The last gear of a slow carriage drive turns freely on the axle until a clutch sleeve engages it. One per machine, 2,000 a year. x runs along the axle from the worm's centre line.
- Axle: 12 mm, running fit. Retaining clips leave x −12.1 to 7.1 free; the clip at the clutch end is 18.5 across and fills x −13.25 to −12.1.
- Worm: single start, right-hand, module 1.5, 18 mm pitch diameter, square to the axle at a centre distance of 24.05. Ratio 20:1.
- Clutch sleeve: 48 pointed face teeth of 60 degrees, 26 outside and 19.5 inside, meeting this part with their middle plane at x −13.1. It presses with 44 N.
- Torque up to 0.85 N m at 3.5 rpm, in grease.

A slow wheel rubbing on a hardened worm calls for phosphor bronze, which also runs directly on the steel axle without a bush. I turn the blank from bar, cut the 48 face teeth into its end, and hob the 20 gear teeth from the bore so that they run true to it.

The gear teeth are plain helical ones on a 10 mm face, not throated, so the wheel's small end float does not disturb the mesh. The worm then touches only the middle of the face. At the pitch radius of 15 mm, 0.85 N m is 57 N; carried by half the face, that bends the tooth roots to about 23 MPa.

The clutch end is 26 across and bored out to 19.5, which gives the clip a pocket inside the ring of teeth. The hub bears on the axle from −12 to 7, which leaves 0.1 at each clip.

CAD program (build123d, mm):

```python
"""Axle worm wheel. Its z is the brief's x: along the axle, from the worm's centre line."""

from collections import namedtuple
from math import acos, asin, atan, cos, degrees, pi, radians, sin, tan
from build123d import *

Z = Vector(0, 0, 1)
POINT = 140
LEAD_IN = 0.4
Round = namedtuple("Round", "outer inner threads", defaults=((), ()))  # outlines as (diameter, z); this part has no threads
Gear = namedtuple("Gear", "module teeth start end shift helix backlash", defaults=(0, 0, 0.08))
Worm = namedtuple("Worm", "module starts d start end")


def polar(r, angle, z=0):
    return Vector(r * cos(radians(angle)), r * sin(radians(angle)), z)


def section(points, plane=Plane.XY):
    """The half section of a round shape about the plane's z axis, from (diameter, z) corners."""
    corners = [p for k, p in enumerate(points) if p != points[k - 1]]
    return Face(Wire.make_polygon([plane.from_local_coords((d / 2, 0, z)) for d, z in corners]))


def round_section(shape):
    inner = shape.inner or [(0, shape.outer[0][1]), (0, shape.outer[-1][1])]
    return section([*shape.outer, *inner[::-1]])


def spun(at, way, points):
    """A solid of revolution along way; the outline is closed on the axis."""
    plane = Plane(Vector(at), z_dir=way)
    return Solid.revolve(section([(0, points[0][1]), *points, (0, points[-1][1])], plane), 360, Axis(plane.origin, way))


def boss(at, way, d, length, draft=0):
    """A round boss that is d across at at, and narrows by draft along way."""
    return spun(at, way, [(d, 0), (d - 2 * length * tan(radians(draft)), length)])


def stadium(a, b, way, width):
    """The face of a slot from a to b, square to way."""
    side, run = way.cross(b - a).normalized() * width / 2, (b - a).normalized() * width / 2
    return Face(Wire([Edge.make_line(a - side, b - side), Edge.make_three_point_arc(b - side, b + run, b + side),
                      Edge.make_line(b + side, a + side), Edge.make_three_point_arc(a + side, a - run, a - side)]))


def pilot(cut):
    """Diameter and full depth of the drilled hole under a tap or reamer."""
    return (round(round((cut.d - cut.pitch) * 20) / 20, 2), cut.depth + 2.5 * cut.pitch) if cut.kind == "tap" else (round(cut.d - 0.2, 2), cut.depth + (cut.point == POINT))


def cutter(cut):
    """The room that a feature takes out of its piece."""
    if cut.kind == "slot":
        return Solid.extrude(stadium(cut.at - cut.way * cut.over, cut.to - cut.way * cut.over, cut.way, cut.d), cut.way * (cut.over + cut.depth))
    if cut.kind == "slit":
        return Solid.extrude(stadium(cut.at - cut.way * cut.depth / 2, cut.to - cut.way * cut.depth / 2, cut.way, cut.d), cut.way * cut.depth)
    if cut.kind == "tick":
        return Solid.make_loft([stadium(cut.at + cut.way * h, cut.to + cut.way * h, cut.way, cut.d - 2 * h).outer_wire() for h in (cut.depth - 0.02, -0.1)], ruled=True)
    if cut.kind == "keyed":
        return boss(cut.at - cut.way * cut.over, cut.way, cut.d, cut.over + cut.depth).split(Plane(cut.to, z_dir=cut.at - cut.to))
    if cut.kind == "seat":
        return spun(cut.at, cut.way, [(cut.d, -cut.over), (cut.d, 0), (0, cut.depth)])
    mouth = [(cut.d + 2 * LEAD_IN, -cut.over), (cut.d + 2 * LEAD_IN, 0), (cut.d, LEAD_IN)] if cut.kind in ("ream", "bore", "mouth") else [(cut.d, -cut.over)]
    if cut.kind == "mouth":
        return spun(cut.at, cut.way, mouth)
    d, depth = pilot(cut) if cut.kind in ("tap", "ream") else (cut.d, cut.depth)
    tip = [(d, cut.depth), (d, depth), (0, depth + d / 2 / tan(radians(cut.point / 2)))] if cut.kind in ("drill", "tap", "ream") else []
    return spun(cut.at, cut.way, [*mouth, (cut.d, cut.depth), *tip])


def machine(cuts):
    for cut in cuts:
        add(cutter(cut), mode=Mode.SUBTRACT)


def stepped(z, *steps, inside=False, edge=0.4):
    """An outline from z through steps (diameter, end z); edges that stand out are chamfered, except beside a step marked (d, z, 0)."""
    points, sign = [], -1 if inside else 1
    for k, (d, end, *plain) in enumerate(steps):
        for at, other, way in ((z, k - 1, 1), (end, k + 1, -1)):
            beside = steps[other] if 0 <= other < len(steps) else None
            c = edge if beside is None else 0 if len(beside) > 2 else min(edge, max(sign * (d - beside[0]) / 2, 0))
            points += [(round(d - 2 * sign * c, 3), at), (d, round(at + way * c, 3))][::way] if c else [(d, at)]
        z = end
    return points


def pitch_d(gear):
    return gear.module * gear.teeth / cos(radians(gear.helix))


def tip_d(gear):
    return round(pitch_d(gear) + 2 * gear.module * (1 + gear.shift), 2)


def tooth_gaps(gear):
    """The gaps of an involute gear; a tooth points along +x at the middle of its face."""
    m, r, helix = gear.module, pitch_d(gear) / 2, radians(gear.helix)
    angle = atan(tan(radians(20)) / cos(helix))
    base, root, top = r * cos(angle), r - m * (1.25 - gear.shift), tip_d(gear) / 2 + 0.35
    involute = lambda a: tan(a) - a
    thick = pi / 2 / gear.teeth + (gear.shift * m * tan(angle) - gear.backlash / 2) / r + involute(angle)
    half = lambda rho: 180 / gear.teeth - degrees(thick - involute(acos(min(base / rho, 1))))
    low, z, length = max(base, root + 0.25 * m), gear.start - 0.5, gear.end - gear.start + 1
    twist = degrees(length * tan(helix) / r)
    middle, radii = 180 / gear.teeth - twist / 2, [low + (top - low) * (k / 5) ** 1.5 for k in range(6)]
    left, right = ([polar(rho, middle + s * half(rho), z) for rho in radii] for s in (1, -1))
    floor = [polar(root, middle + s * half(low) * 0.7, z) for s in (1, -1)]
    outline = Face(Wire([Edge.make_spline(left), Edge.make_spline(right), Edge.make_line(left[-1], right[-1]),
                         *Wire.make_polygon([left[0], *floor, right[0]], close=False).edges()]))
    gap = Solid.extrude_linear_with_rotation(outline, (0, 0, z), (0, 0, length), twist) if twist else Solid.extrude(outline, Z * length)
    return [gap.rotate(Axis.Z, k * 360 / gear.teeth) for k in range(gear.teeth)]


def lead_angle(worm):
    return degrees(asin(worm.module * worm.starts / worm.d))


def dog_root(r):
    """How far the clutch's 60 degree grooves lie under the teeth's middle plane; their flanks are radial."""
    return r * tan(pi / 2 / DOG_TEETH) / tan(radians(30))


def dog_gaps(out, phase):
    """The grooves between face teeth that point along z to the side out; phase is in pitches."""
    top = DOG_TIP + 0.05
    vees = [Wire.make_polygon([(r, 0, DOG_X - out * dog_root(r)), *[(r, s * (dog_root(r) + top) * tan(radians(30)), DOG_X + out * top) for s in (-1, 1)]])
            for r in (DOG_BORE / 2 - 0.5, DOG_D / 2 + 0.5)]
    gap = Solid.make_loft(vees, ruled=True)
    return [gap.rotate(Axis.Z, (k + phase) * 360 / DOG_TEETH) for k in range(DOG_TEETH)]


AXLE_D = 12
SLOW_WORM = Worm(1.5, 1, 18, 30, 52)
AXLE_GEAR = Gear(1.5, 20, -5, 5, helix=lead_angle(SLOW_WORM), backlash=0.12)
DOG_TEETH, DOG_D, DOG_BORE, DOG_X, DOG_TIP, HUB_END = 48, 26, 19.5, -13.1, 0.4, -12
AXLE_WHEEL = Round(stepped(DOG_X - DOG_TIP, (DOG_D, AXLE_GEAR.start), (tip_d(AXLE_GEAR), AXLE_GEAR.end), (24, 7)), stepped(DOG_X - DOG_TIP, (DOG_BORE, HUB_END), (AXLE_D, 7), inside=True, edge=0.2))
shape = AXLE_WHEEL
cuts = ()
gaps = [tooth_gaps(AXLE_GEAR), dog_gaps(-1, 0)]
flats = 0

with BuildPart() as piece:
    revolve(round_section(shape), Axis.Z)
    if flats:
        with BuildSketch(Plane.XY.offset(shape.outer[0][1])):
            RegularPolygon(flats / 2, 6, major_radius=False)
        extrude(amount=shape.outer[-1][1] - shape.outer[0][1], mode=Mode.INTERSECT)
    for gap in gaps:
        add(gap, mode=Mode.SUBTRACT, clean=False)
    machine(cuts)

result = piece.part
```
